This part hangs a drive wheel's fixed axle from the side of a small cart's frame; 20 are needed a year. Measured from the axle's centre, the frame rail's underside is 67 mm up. The rail is 30 mm wide, its outer side is flush with the part's outer face, and it takes M8 bolts on its centre line, 20 mm before and behind the axle. A 30 mm square tie bar with an M8 thread in its end, cut to suit, runs across to the other wheel 40 mm below the axle. The axle is M16 x 1.5 with horizontal flats 13 mm apart, clamped by a nut on the inside against a 25 mm sleeve outside. In a bump the wheel pushes up with 660 N, 65 mm outside the outer face, and the motor's reaction reaches 27 N m either way. The floor is damp.

The load arrives 65 mm outside the frame, so bending rules: 660 N x 0.065 m = 43 N m. An upright plate held by the rail above and the tie bar below shares this over 107 mm, about 400 N at each end. Just above the axle that leaves 27 N m. Beside the eye, about 53 x 8 mm of metal sees about 48 MPa, which 6061 takes easily.

A foot of the same 8 mm reaches 30 mm in under the rail and takes its two bolts. Plate and foot are milled from one block in three set-ups, so there is no weld to distort the axle's alignment. The plate is 70 mm wide above the axle and narrows to the bar's 30 mm below.

The eye is 16.3 mm with flats 13.1 mm apart. Its corner radii are 1 mm, which clears the sharp edges of the axle's flats by about 0.04 mm; 2.2 mm radii would foul them by about 0.03 mm. The corners need a cutter of 2 mm at most, which still reaches through the 8 mm plate. At 27 N m the flats alone would press the alloy close to yield at their edges. The nut must therefore stay tight and carry the torque by friction, with the flats as the backup.

CAD program (CadQuery, mm):

```python
"""Axle plate, drawn lying on its outer face: the origin is the axle's centre on that face, y is the height above the axle and z runs inward under the rail.

FRAME_LOW, AXLE_Z and AXLE_BAR_Z are heights above the floor.
"""

from math import sqrt
import cadquery as cq

SIDES = (-1, 1)
CLEARANCE = {3: 3.4, 4: 4.5, 5: 5.5, 6: 6.6, 8: 9}
BAR, HALF = 30, 15
FRAME_LOW = 222
TYRE_D = 310
AXLE_Z, AXLE_BAR_Z = TYRE_D / 2, 115
AXLE_PLATE, AXLE_PLATE_W, AXLE_BOLT_Y = 8, 70, 20
AXLE_THREAD = 16
AXLE_FLATS = 13

AXLE_PLATE_Y = (AXLE_BAR_Z - HALF - AXLE_Z, FRAME_LOW - AXLE_Z)


def axle_eye():
    r, y = AXLE_THREAD / 2 + 0.15, (AXLE_FLATS + 0.1) / 2
    x = sqrt(r**2 - y**2)
    return (
        cq.Workplane("XY")
        .moveTo(-x, -y)
        .lineTo(x, -y)
        .threePointArc((r, 0), (x, y))
        .lineTo(-x, y)
        .threePointArc((-r, 0), (-x, -y))
        .close()
        .extrude(AXLE_PLATE)
        .edges("|Z")
        .fillet(1)  # small, to clear the sharp edges of the axle's flats
    )


(low, top), half = AXLE_PLATE_Y, AXLE_PLATE_W / 2

plate = (
    cq.Workplane("XY")
    .polyline([(-HALF, low), (HALF, low), (half, 0), (half, top), (-half, top), (-half, 0)])
    .close()
    .extrude(AXLE_PLATE)
)
plate = plate.edges("|Z").filter(lambda e: abs(e.Center().y) < 0.01).fillet(20)
plate = plate.edges("|Z and <Y").fillet(4)

flange = cq.Workplane("XY", origin=(-half, top - AXLE_PLATE, 0)).box(AXLE_PLATE_W, AXLE_PLATE, BAR, centered=False)
plate = plate.union(flange).cut(axle_eye())

bar_hole = (
    cq.Workplane("XY")
    .center(0, AXLE_BAR_Z - AXLE_Z)
    .circle(CLEARANCE[8] / 2)
    .extrude(AXLE_PLATE)
)
rail_holes = (
    cq.Workplane("XZ", origin=(0, top, HALF))
    .pushPoints([(s * AXLE_BOLT_Y, 0) for s in SIDES])
    .circle(CLEARANCE[8] / 2)
    .extrude(AXLE_PLATE)
)

result = plate.cut(bar_hole).cut(rail_holes)
```
